Between the hot pedestal of a vacuum valve, up to 120 °C, and the aluminium housing of its actuator, which must stay below 60 °C in air of up to 55 °C, lies a barrier that slows the heat and carries the clamping force of four M6 screws. From the shaft axis, in mm, the two facing surfaces share one outline within x -35 to 67 and y ±55, with about 5,500 mm² in contact; through it pass the housing's 44 boss on the axis, the screws at (-18, ±47) and (24, ±23), two 5 dowels at (-29, 0) and (52, 0) that align housing and valve body, and air of up to 7 bar at (38, 0), where the pedestal brings its own O-ring and the housing is flat. A screw with a 10 bush stands up from the pedestal at (15.4, -31.8), near the slanted edge; the yearly need is 400.

Heat flow sets the thickness. Phenolic laminate conducts about 0.3 W/mK, so 5 mm passes 0.3 × 0.0055 × 60 / 0.005 = 20 W with 120 °C on one side and 60 °C on the other. Aluminium conducts several hundred times better. But the barrier alone does not keep the housing below 60 °C: the actuator's outside, about 0.1 m², gives still air about 10 W/m²K, so at 60 °C in air of 55 °C it sheds only 10 × 0.1 × 5 = 5 W, and the housing settles near 71 °C, 11 °C too hot, even with the motor off. Laminate 20 mm thick would still pass those 5 W and leave nothing for the motor's own heat, so the housing's designer is asked for a plate cooled by 1 l/min of water at no more than 30 °C, which takes up 70 W for each 1 °C that it warms. The plate is aluminium, 60 × 40 × 12 mm, with 120 mm of 6 mm bore, and is screwed with thermal paste to the housing's flat back face at x -92, which is 62 mm wide and 46 mm high. It must take the barrier's 20 W and at most the 60 W that motor and controller draw. These 80 W warm the water by 80 / 70 = 1 °C, to 31 °C; the bore's 0.0023 m², at about 3,000 W/m²K, adds 80 / (3,000 × 0.0023) = 12 °C, the paste about 3 °C and the way through the housing about 7 °C. With the plate the housing thus stays near 53 °C, and the 7 °C left are for heat that comes up the shaft, screws and dowels. The housing still lacks this plate and must get it before the valve is made. The plate lies clear of the barrier, whose shape stays the same. The laminate also bears the screws' clamping force at the pedestal's 120 °C.

It is milled from sheet, and both faces are cut flat because air seals press on them. The upper face has a seat 9 mm wide and 1.5 mm deep for an O-ring of 2 mm cord, squeezed 25 %; the lower face closes on the pedestal's O-ring.

The middle hole is 46 mm, which leaves 1 mm of air round the boss. Dowel holes of 5.5 mm keep the laminate off the dowels, so metal parts alone set the alignment. A niche 12 mm wide, open to the edge, clears the pedestal's bush by 1 mm.

The model, in OpenSCAD:

```openscad
/* Heat barrier. */

$fn = 128;
eps = 0.01;

AIR_D = 5;
TRANSFER_D = 9;  // seat of an air transfer O-ring
TRANSFER_H = 1.5;
FLANK_ANGLE = 56;
FLANK_OUT = 41;

// The circle that touches the actuator's slanted flank.
function flank(y, r) =
    [(FLANK_OUT - r - abs(y) * sin(FLANK_ANGLE)) / cos(FLANK_ANGLE), y, r];

function both_sides(half) = concat(
    half,
    [for (i = [len(half) - 1 : -1 : 0])
        let (p = half[i]) [p[0], -p[1], if (len(p) > 2) p[2]]]
);

EAR_X = 57;
EAR_Y = 12;
EAR_R = 10;
FOOT = both_sides([
    [-27, -25, 8],
    [-20, -49, 6],
    flank(-20, 35),
    flank(-30.5, -8.5),
    [EAR_X, -EAR_Y, EAR_R]
]);
CLAMP_AT = [35, -5];
CLAMP_ROOM = [12, 12.5];
BOSS_D = 44;
BARRIER_T = 5;
BOSS_ROOM = BOSS_D + 2;
MOUNT_SCREWS = both_sides([[-18, -47], [24, -23]]);
AIR_DROP = [38, 0];
FOOT_DOWELS = [[-29, 0], [52, 0]];
CLEAR_5 = 5.5;
CLEAR_6 = 6.6;

// Direction from the circles' centres to the tangent between them.
function out_angle(a, b) =
    atan2(b[1] - a[1], b[0] - a[0])
    - acos((a[2] - b[2]) / norm([b[0] - a[0], b[1] - a[1]]));

// The face inside a belt that runs anticlockwise round the circles.
// A negative radius makes a hollow arc.
module belt(circles) {
    n = len(circles);
    polygon([
        for (i = [0 : n - 1])
            let (
                c = circles[i],
                start = out_angle(circles[(i + n - 1) % n], c),
                end = out_angle(c, circles[(i + 1) % n]),
                turn = (end - start + 540) % 360 - 180,
                steps = max(1, ceil(abs(turn) * $fn / 360))
            )
            for (k = [0 : steps])
                let (angle = start + turn * k / steps)
                [c[0] + c[2] * cos(angle), c[1] + c[2] * sin(angle)]
    ]);
}

// Holes that go down from a height.
module bores(level, places, d, depth) {
    for (at = places)
        translate([at[0], at[1], level - depth - eps])
            cylinder(d = d, h = depth + 2 * eps);
}

module niche() {
    rotate(-FLANK_ANGLE)
        translate(CLAMP_AT)
            hull()
                for (x = [0, CLAMP_ROOM[0]])
                    translate([x, 0])
                        circle(d = CLAMP_ROOM[0]);
}

module foot_plate(height) {
    difference() {
        linear_extrude(height)
            belt(FOOT);
        bores(height, [[0, 0]], BOSS_ROOM, height);
        bores(height, MOUNT_SCREWS, CLEAR_6, height);
        bores(height, FOOT_DOWELS, CLEAR_5, height);
        bores(height, [AIR_DROP], AIR_D, height);
        translate([AIR_DROP[0], AIR_DROP[1], height - TRANSFER_H])
            cylinder(d = TRANSFER_D, h = TRANSFER_H + eps);
    }
}

difference() {
    foot_plate(BARRIER_T);
    translate([0, 0, -eps])
        linear_extrude(BARRIER_T + 2 * eps)
            niche();
}
```
